This part closes the drive end of a servo motor, carries its front bearing and bolts it to the machine. Heights count from the mounting face toward the motor.

- Machine: register 80 H7, 3.5 mm deep; four M6 screws on a 100 mm circle, at 45° to the sides.
- Bearing 47 mm across, from 7.5 to 21.5 mm. It carries 544 N across or 180 N along, and its outer ring must stay put from -30 to 100 °C.
- A seal 47 mm across and 7 mm wide may be added ahead of the bearing.
- A shaft collar of 23 mm passes behind the bearing.
- Housing: 78 mm bore, front end at 9.9 mm; the joint must keep dust out.
- Four M4 tie screws at 45.8 mm radius, 15° round from the M6 screws, counter-clockwise as seen from the motor. Their heads, 7 mm wide and 4 mm high, must lie below the mounting face.
- The winding starts at 21.5 mm, and at 25 mm inside a 57 mm circle.
- Outline within 100 mm square; 10,000 a year.

At 10,000 a year a die casting in A380 pays, with 0.4 mm of stock where it is turned. Mounting face, pilot and bearing seat are cut in one clamping, so they share an axis.

The seat is 47.025 mm. Aluminium outgrows the steel ring by another 0.04 mm at 100 °C, so retaining compound holds the ring against a shoulder and a circlip backs it up. Ahead of the circlip the bore runs on to the pilot's tip, which leaves 8.4 mm for the seal. The hub widens from 53 to 59 mm before the circlip groove and keeps 4.8 mm of wall outside it, or 4.3 mm where the ribs are cored.

Hub and pilot are joined by a 3.5 mm web and four broad ribs on the diagonals, in line with the mounting screws. The ribs are cored from behind to walls of about 3 mm. Open notches 6 mm deep sink the tie-screw heads by 2 mm and leave 3.9 mm under them. The 77.95 mm spigot has an O-ring groove.

The model, in CadQuery:

```python
"""Front shield."""

from math import asin, cos, degrees, hypot, radians, sin, tan
import cadquery as cq

FLANGE, FLANGE_T, FLANGE_R = 89.4, 9.9, 6.5
BOLT_CIRCLE, BOLT_HOLE = 100, 7  # IEC 60072 flange FF100, for M6 bolts
PILOT_D, PILOT_H, RECESS_D = 80, 2.7, 72  # pilot 80 j6
HUB_D, HUB_STEP_D, HUB_STEP_Z = 53, 59, 3.5
POCKET_Z, WEB_Z = 10, 13.5
RIB_ANGLE, RIB_Z, RIB_LEDGE_D = 36, 0.2, 57
EJECTOR_D, EJECTOR_R, EJECTOR_ANGLE = 5, 32.4, 8.5
NOTCH_Z, NOTCH_R = 6, 4.2
TIE_R = 45.8
TIE_ANGLE = 60
TIE_HOLE = 4.5
FRONT_SPIGOT_D, FRONT_SPIGOT_Z = 78, 17
FRONT_HUB_Z, FRONT_SHOULDER_D = 23.5, 40
STOCK, DRAFT, CORE_DRAFT, CAST_R = 0.4, 1, 3, 0.6  # of the die castings
SPIGOT_PLAY = 0.05  # 0.025 to 0.075 within the tolerances
SEAT_PLAY = 0.025  # room for the retaining compound round the bearing's outer ring
LEAD_IN = 0.5
CORD_GROOVE_W = 2
CORD_GROOVE_DEPTH = 1.2
CORD_LAND = 2
FRONT_BORE, FRONT_OD, FRONT_W, FRONT_BEARING_Z = 17, 47, 14, 7.5  # bearing 6303; the seat also takes a seal 17 x 47 x 7
BORE_CLIP_GROOVE_D = 49.5
BORE_CLIP_GROOVE_W = 1.85


def polar(r, angle):
    return r * cos(radians(angle)), r * sin(radians(angle))


def slope(angle, run):
    return run * tan(radians(angle))


TIES = [polar(TIE_R, TIE_ANGLE + 90 * k) for k in range(4)]
BOLTS = [polar(BOLT_CIRCLE / 2, 45 + 90 * k) for k in range(4)]


def outline(corners):
    """A sketch through corners (u, v) or (u, v, radius)."""
    points = [c[:2] for c in corners]
    sketch = cq.Sketch().polygon(points + points[:1])
    for u, v, r in (c for c in corners if len(c) > 2):
        sketch = sketch.vertices(cq.selectors.NearestToPointSelector((u, v, 0))).fillet(r).reset()
    return sketch


def turned(corners):
    """A round piece, from its half section (radius, z)."""
    return cq.Workplane("XZ").placeSketch(outline(corners)).revolve(360, (0, 0, 0), (0, 1, 0))


def ring(outer_d, inner_d, z0, z1):
    a, b = inner_d / 2, outer_d / 2
    return turned([(a, z0), (b, z0), (b, z1), (a, z1)])


def drafted(lower, upper, z0, z1):
    """A piece with straight drafted sides between two sketches."""
    return (
        cq.Workplane("XY")
        .placeSketch(lower.moved(cq.Location(cq.Vector(0, 0, z0))), upper.moved(cq.Location(cq.Vector(0, 0, z1))))
        .loft(ruled=True)
    )


def sector(inner_r, outer_r, angle, corner_r=0, inset=0):
    """Part of a ring, symmetric about x, with all its sides moved in by inset."""
    a, b = inner_r + inset, outer_r - inset
    inner, outer = (angle / 2 - degrees(asin(inset / r)) for r in (a, b))
    wire = (
        cq.Workplane("XY")
        .moveTo(*polar(a, -inner))
        .lineTo(*polar(b, -outer))
        .threePointArc((b, 0), polar(b, outer))
        .lineTo(*polar(a, inner))
        .threePointArc((a, 0), polar(a, -inner))
        .close()
        .val()
    )
    sketch = cq.Sketch().face(wire)
    if corner_r:
        sketch = sketch.vertices().fillet(corner_r - inset).reset()
    return sketch


def drafted_sector(inner_r, outer_r, angle, z, depth, draft, corner_r=0):
    """A sector that reaches from z toward -z and narrows on the way."""
    return drafted(
        sector(inner_r, outer_r, angle, corner_r, slope(draft, depth)),
        sector(inner_r, outer_r, angle, corner_r),
        z - depth,
        z,
    )


def cones(lower_r, upper_r, z0, z1, points):
    cone = cq.Solid.makeCone(lower_r, upper_r, z1 - z0)
    return cq.Workplane("XY", origin=(0, 0, z0)).pushPoints(points).eachpoint(lambda loc: cone.moved(loc))


def on_ledge(edge):
    """Whether an edge runs along the foot of a rib's ledge."""
    return all(
        abs(hypot(p.x, p.y) - RIB_LEDGE_D / 2) < 0.005 and abs(p.z - RIB_Z) < 0.005
        for p in (edge.startPoint(), edge.endPoint())
    )


def front_shield_casting():
    """As it leaves the die, with stock on the faces that are turned. It parts at the back of the flange."""
    face, tip, back, hub_end, spigot_end = -STOCK, -PILOT_H - STOCK, FLANGE_T + STOCK, FRONT_HUB_Z + STOCK, FRONT_SPIGOT_Z + STOCK
    seat, shoulder, pilot, spigot = FRONT_OD / 2 - 0.3, FRONT_SHOULDER_D / 2 - 0.3, PILOT_D / 2 + STOCK, FRONT_SPIGOT_D / 2 + STOCK
    floor, hub, step, recess = FRONT_BEARING_Z + FRONT_W - STOCK, HUB_D / 2, HUB_STEP_D / 2, RECESS_D / 2
    x, y = TIES[0]

    def flange(inset):
        size = FLANGE - 2 * inset
        return cq.Sketch().rect(size, size).vertices().fillet(FLANGE_R - inset).reset()

    shield = drafted(flange(slope(DRAFT, back - face)), flange(0), face, back)
    # pilot, hub and spigot
    shield = shield.union(turned([
        (0, tip), (pilot - 0.1, tip), (pilot, face, CAST_R), (pilot + 2, face), (pilot + 2, back), (spigot + 0.2, back), (spigot, spigot_end), (35.9, spigot_end),
        (35.7, WEB_Z, CAST_R), (27.7, WEB_Z, 0.8), (27.2, hub_end), (0, hub_end)]))
    # the recess between hub and pilot, with a step round the hub
    shield = shield.cut(turned([
        (hub, tip), (recess, tip), (recess - slope(CORE_DRAFT, POCKET_Z - tip), POCKET_Z, 1), (step + 0.3, POCKET_Z, 1),
        (step, HUB_STEP_Z, 0.8), (hub + 0.35, HUB_STEP_Z, 0.8)]))
    # four broad ribs on the diagonals, cored from behind, each with two ejector marks
    rib = drafted_sector(hub - 1.5, recess + 2, RIB_ANGLE + 2, RIB_Z + POCKET_Z, POCKET_Z, CORE_DRAFT)
    ledge = drafted_sector(hub - 1, RIB_LEDGE_D / 2, RIB_ANGLE - 1, RIB_Z, RIB_Z - tip, 2 * CORE_DRAFT)
    rib_core = (
        drafted_sector(28.7, 35.6, RIB_ANGLE - 10, WEB_Z + 1, WEB_Z - RIB_Z - 2, CORE_DRAFT, 2)
        .faces("<Z").edges().fillet(CAST_R)
    )
    for angle in range(45, 360, 90):
        turn = (0, 0, 0), (0, 0, 1), angle
        marks = [polar(EJECTOR_R, angle + side * EJECTOR_ANGLE) for side in (-1, 1)]
        shield = (
            shield.union(rib.rotate(*turn))
            .union(ledge.rotate(*turn))
            .cut(rib_core.rotate(*turn))
            .cut(cones(EJECTOR_D / 2, EJECTOR_D / 2 - 0.1, RIB_Z, RIB_Z + 0.25, marks))
        )
    shield = shield.edges().filter(on_ledge).fillet(CAST_R)

    # notches for the heads of the tie screws, open to the edge
    def notch_outline(r):
        apex, rise = (x + r, y - r * (1 + 2 ** 0.5)), 16
        return outline([(*apex, r), (apex[0], apex[1] + rise), (apex[0] - rise, apex[1] + rise)])

    notch = drafted(notch_outline(NOTCH_R), notch_outline(NOTCH_R - slope(CORE_DRAFT, NOTCH_Z - face)), face, NOTCH_Z)
    for angle in range(0, 360, 90):
        shield = shield.cut(notch.rotate((0, 0, 0), (0, 0, 1), angle))
    # a groove round the spigot and four pockets in the back thin the flange
    shield = shield.cut(turned([(spigot + 0.2, back), (spigot + 0.4, back - 2.6, 0.6), (spigot + 1.9, back - 2.6, 0.6), (spigot + 2.1, back)]))
    shield = shield.cut(cones(2.2, 2.6, back - (FLANGE_T - 3), back, [(-u, v) for u, v in TIES]))
    # cored bore and bolt holes
    shield = shield.cut(turned([(0, tip), (seat, tip), (seat - STOCK, floor, 0.8), (shoulder, floor), (shoulder - 0.15, hub_end), (0, hub_end)]))
    return shield.cut(cones(BOLT_HOLE / 2 - 0.25, BOLT_HOLE / 2 - 0.65, face, back, BOLTS))


seat, pilot, spigot, shoulder = (FRONT_OD + SEAT_PLAY) / 2, PILOT_D / 2, (FRONT_SPIGOT_D - SPIGOT_PLAY) / 2, FRONT_SHOULDER_D / 2
floor, groove_z, c, far = FRONT_BEARING_Z + FRONT_W, FRONT_SPIGOT_Z - CORD_LAND, LEAD_IN, FLANGE
shield = front_shield_casting()
# mounting face, pilot, bearing seat and circlip groove, turned in one clamping
shield = shield.cut(turned([
    (0, -5), (far, -5), (far, 0), (pilot, 0), (pilot, c - PILOT_H), (pilot - c, -PILOT_H), (seat + c, -PILOT_H), (seat, c - PILOT_H),
    (seat, floor), (shoulder, floor), (shoulder, FRONT_HUB_Z + 1), (0, FRONT_HUB_Z + 1)]))
shield = shield.cut(ring(BORE_CLIP_GROOVE_D, FRONT_BORE, FRONT_BEARING_Z - BORE_CLIP_GROOVE_W, FRONT_BEARING_Z))
# back face, spigot and O-ring groove
shield = shield.cut(turned([
    (far, FLANGE_T), (spigot, FLANGE_T), (spigot, FRONT_SPIGOT_Z - c), (spigot - c, FRONT_SPIGOT_Z), (32, FRONT_SPIGOT_Z),
    (32, FRONT_HUB_Z), (0, FRONT_HUB_Z), (0, FRONT_HUB_Z + 1), (far, FRONT_HUB_Z + 1)]))
shield = shield.cut(ring(far, FRONT_SPIGOT_D - 2 * CORD_GROOVE_DEPTH, groove_z - CORD_GROOVE_W, groove_z))
below = cq.Workplane("XY", origin=(0, 0, -5))
shield = shield.cut(below.pushPoints(BOLTS).circle(BOLT_HOLE / 2).extrude(FRONT_HUB_Z + 10))
shield = shield.cut(below.pushPoints(TIES).circle(TIE_HOLE / 2).extrude(FRONT_HUB_Z + 10, combine=False))

result = shield
```
